A steering servo's output arm, 5,000 a year, has to push a link held by an M1.4 screw at least 8 mm each way within ±45° of swing, using no more than 75 N·mm for a steady 5.4 N; two more settings should give less travel and more force. Measured down from the shaft's end, the spline is 2.55 mm long, with 15 teeth hobbed at module 0.3, 20° pressure angle and a profile shift of -0.7, and 3.9 mm over the tips; at mid-travel a gap between two teeth faces along the arm. Below the spline is a 3.3 mm neck, and the face of a bearing flange lies at 4.40 mm. The shaft end has an M2 thread, and the horn must not touch the flange unless pushed. Stall torque is 220 N·mm, and the top may stand 9 mm above the flange.

Travel needs a radius of at least 8 / sin 45° = 11.3 mm and torque allows 75 / 5.4 = 13.9 mm, so the outer hole is at 13 mm. Holes at 10.3 and 7.6 mm raise the stall force from 17 to 21 and 29 N. All are tapped M1.4 in a 2.1 mm arm.

Milled 6061-T6 is light and strong enough: at the 5 mm wide root, 220 N·mm gives 220 / 8.75 = 25 MPa. The 6 mm hub leaves 1 mm of wall outside the spline grooves.

The socket is broached to the hobbed flanks with 0.005 mm of play, so the horn adds almost none to the steering. A 0.5 mm groove at its end lets the broach run out. The socket is 4.35 mm deep and its floor rests on the shaft's end, which keeps the foot 0.05 mm off the flange. A countersunk M2 screw clamps it there.

The part in CadQuery (millimetres):

```python
"""Horn. z counts up from its foot: the shaft's end is at 4.35, the flange's face at -0.05. The Z_ constants count from the servo's base."""

import math
import cadquery as cq

Z_DECK = 14.2
Z_TOWER = 22.6
MODULE, HOB_TIP_R = 0.3, 0.06
PRESSURE_ANGLE = 20
THIN_WHEEL = 0.8
THICK_WHEEL = 1.15
WHEEL_GAP = 0.35
END_PLAY = 0.05
CASE_GAP = 0.2
Z_FIRST = Z_DECK + CASE_GAP
Z_SECOND = Z_FIRST + THIN_WHEEL + WHEEL_GAP
Z_THIRD = Z_SECOND + THIN_WHEEL + WHEEL_GAP
Z_OUTPUT = Z_THIRD + THICK_WHEEL + WHEEL_GAP
BUSH_FLANGE_T = 0.35
SHAFT_TOP = 9.15
SPLINE = dict(teeth=15, shift=-0.7, outside=3.9, backlash=0, pilot=3.45, phase=12)  # 15T micro servo spline; the gear hob leaves steeper flanks than a serration hob
HUB_D, HUB_H, HUB_FOOT = 6, 6, 0.5
Z_HORN = Z_TOWER + BUSH_FLANGE_T + END_PLAY
ARM_T, ARM_DROP, ARM_ROOT_W, ARM_TIP_R = 2.1, 0.4, 5, 1.9
HORN_HOLES = (7.6, 10.3, 13)
BRIGHT_EDGE = 0.35
SOCKET_DEPTH, SOCKET_PLAY, SOCKET_MOUTH = Z_OUTPUT + SHAFT_TOP - Z_HORN, 0.005, 4.3  # a push fit on the flanks
UNDERCUT_D, UNDERCUT_W = 4.1, 0.5  # the broach runs out into this groove
HORN_SCREW_HOLE, COUNTERSINK_D = 2.2, 4.5  # takes ISO 10642 M2
M14 = 1.4
MILL_R = 1.6  # inside corners


def tan(degrees):
    return math.tan(math.radians(degrees))


def polar(radius, degrees):
    return radius * math.cos(math.radians(degrees)), radius * math.sin(math.radians(degrees))


def root_d(gear):
    return MODULE * (gear["teeth"] - 2.5 + 2 * gear["shift"])


def half_tooth(gear, radius):
    """Half the angle that the hob leaves of a tooth at this radius: involute flank, undercut and root fillet."""
    pitch_r, root_r = MODULE * gear["teeth"] / 2, root_d(gear) / 2
    half = MODULE * (math.pi / 4 + gear["shift"] * tan(PRESSURE_ANGLE)) - gear["backlash"] / 2
    corner = half + (pitch_r - root_r) * tan(PRESSURE_ANGLE) + HOB_TIP_R * tan(45 - PRESSURE_ANGLE / 2)
    # the hob's edge, along the pitch line and from the axis: round corner, then straight flank
    edge = [(corner - u, root_r + HOB_TIP_R - v) for v, u in (polar(HOB_TIP_R, a) for a in range(91 - PRESSURE_ANGLE))]
    edge += [(edge[-1][0] - rise * tan(PRESSURE_ANGLE), edge[-1][1] + rise) for rise in (k * MODULE / 100 for k in range(225))]
    passing = [(u, v, math.sqrt(abs(radius**2 - v**2))) for u, v in edge if v < radius + 1e-9]
    return math.degrees(min(u / pitch_r - abs(math.atan(s / v) - s / pitch_r) for u, v, s in passing))


def tooth_angles(gear):
    """The first tooth lies on +x, unless the gear has a phase."""
    return [gear.get("phase", 0) + 360 * k / gear["teeth"] for k in range(gear["teeth"])]


def socket_corners(gear, across, play):
    """The broach for a gear's teeth, turned down to that diameter. They bear on their flanks; tips and roots stand clear."""
    inner, outer = gear["pilot"] / 2 + 0.03, across / 2 + 0.05
    flank = [(r, half_tooth(gear, r) + math.degrees(play / 2 / r)) for r in (inner + (outer - inner) * k / 5 for k in range(6))]
    groove = [*[(r, -angle) for r, angle in flank], *reversed(flank)]
    return [polar(r, middle + angle) for middle in tooth_angles(gear) for r, angle in groove]


def horn_outline(z=0):
    reach, root = HORN_HOLES[-1], ARM_ROOT_W / 2
    flank = 90 - math.degrees(math.asin((root - ARM_TIP_R) / reach))
    # the flanks leave the hub's circle here
    x0, y0 = polar(HUB_D / 2, flank - math.degrees(math.acos(root / (HUB_D / 2))))
    x1, y1 = polar(ARM_TIP_R, flank)
    return (
        cq.Workplane("XY", origin=(0, 0, z))
        .moveTo(x0, -y0)
        .lineTo(reach + x1, -y1)
        .threePointArc((reach + ARM_TIP_R, 0), (reach + x1, y1))
        .lineTo(x0, y0)
        .threePointArc((-HUB_D / 2, 0), (x0, -y0))
        .close()
    )


arm = (
    horn_outline(HUB_H - ARM_DROP - ARM_T)
    .extrude(ARM_T)
    .edges("|Z").edges("<X").fillet(MILL_R)
    .faces(">Z").edges().chamfer(BRIGHT_EDGE)
)
hub = (
    cq.Workplane("XY")
    .circle(HUB_D / 2)
    .extrude(HUB_H)
    .faces(">Z").edges().chamfer(BRIGHT_EDGE)
    .faces("<Z").edges().chamfer(HUB_FOOT)
)
horn = (
    hub.union(arm)
    .faces(">Z").workplane(origin=(0, 0, HUB_H))
    .cskHole(HORN_SCREW_HOLE, COUNTERSINK_D, 90)
    .faces(">Z").workplane(offset=-ARM_DROP, origin=(0, 0, HUB_H))
    .pushPoints([(x, 0) for x in HORN_HOLES])
    .cskHole(M14, M14 + 0.3, 90)
)

# spline socket
undercut = (
    cq.Workplane("XY", origin=(0, 0, SOCKET_DEPTH - UNDERCUT_W))
    .circle(UNDERCUT_D / 2)
    .extrude(UNDERCUT_W)
)
broach = (
    cq.Workplane("XY")
    .polyline(socket_corners(SPLINE, SPLINE["outside"], SOCKET_PLAY))
    .close()
    .extrude(SOCKET_DEPTH - UNDERCUT_W / 2)
)
horn = (
    horn.faces("<Z").workplane(origin=(0, 0, 0))
    .cskHole(SPLINE["pilot"], SOCKET_MOUTH, 90, SOCKET_DEPTH)
    .cut(undercut)
    .cut(broach)
)

result = horn
```
